- A cross coupling between a motor's hub and a cam that centres itself up to 0.1 mm off the axis. The disc slides a little on both at every turn, in grease.
- 0.1 N m peak, up to 5000 r/min.
- Datum: the hub's rear face.
- Hub, in front: steel, 15 mm across, two opposite notches 2.5 mm wide, open from radius 4.15 outward and 4 mm deep.
- Cam, behind: steel, its face 1.5 mm from the datum when pushed fully forward; a circlip on the sleeve lets it move back 0.1 mm. A slot 2.5 mm wide and 1.4 mm deep runs across it to radius 8.85, at right angles to the notches.
- An 8 mm sleeve passes through the middle.
- Play as small as sliding allows, since it adds to the gear's lost motion.

The disc slides against steel on both sides, so it is phosphor bronze, which does not seize on it as steel might.

It is 1.5 mm thick and fills the gap between hub and cam when the cam is fully forward; the cam's 0.1 mm of end play leaves it free to slide. Two lugs in front enter the notches, and two behind, turned by 90°, enter the cam's slot. Together they let the cam shift in any direction while it turns with the motor. The 8.6 mm bore leaves 0.3 mm a side round the sleeve, more than the cam can move.

The lugs are 2.44 mm wide, so they have 0.06 mm of play. They stand 1.2 mm high, 0.2 mm short of the cam slot's floor. At peak torque each carries about 8 N on 2 by 1.2 mm, under 4 MPa.

The blank is turned with a rim on each face, from radius 5.5 to 7.5. The mill then cuts the rims away except for the lugs.

CAD program (CadQuery, mm):

```python
"""Coupling disc."""

import cadquery as cq

HUB_D = 15
DISC_T, DISC_BORE = 1.5, 8.6
LUG_W, LUG_H, LUG_INNER_D, LUG_PLAY = 2.5, 1.2, 11, 0.06


disc = cq.Workplane("XY").circle(HUB_D / 2).circle(DISC_BORE / 2).extrude(-DISC_T)

for z, angle in ((0, 0), (-DISC_T - LUG_H, 90)):  # lugs in the hub in front, in the cam behind
    plane = cq.Workplane("XY", origin=(0, 0, z))
    bar = (
        plane.transformed(rotate=(0, 0, angle))
        .rect(HUB_D + 2, LUG_W - LUG_PLAY)
        .extrude(LUG_H)
    )
    lugs = plane.circle(HUB_D / 2).circle(LUG_INNER_D / 2).extrude(LUG_H).intersect(bar)
    disc = disc.union(lugs)

result = disc
```
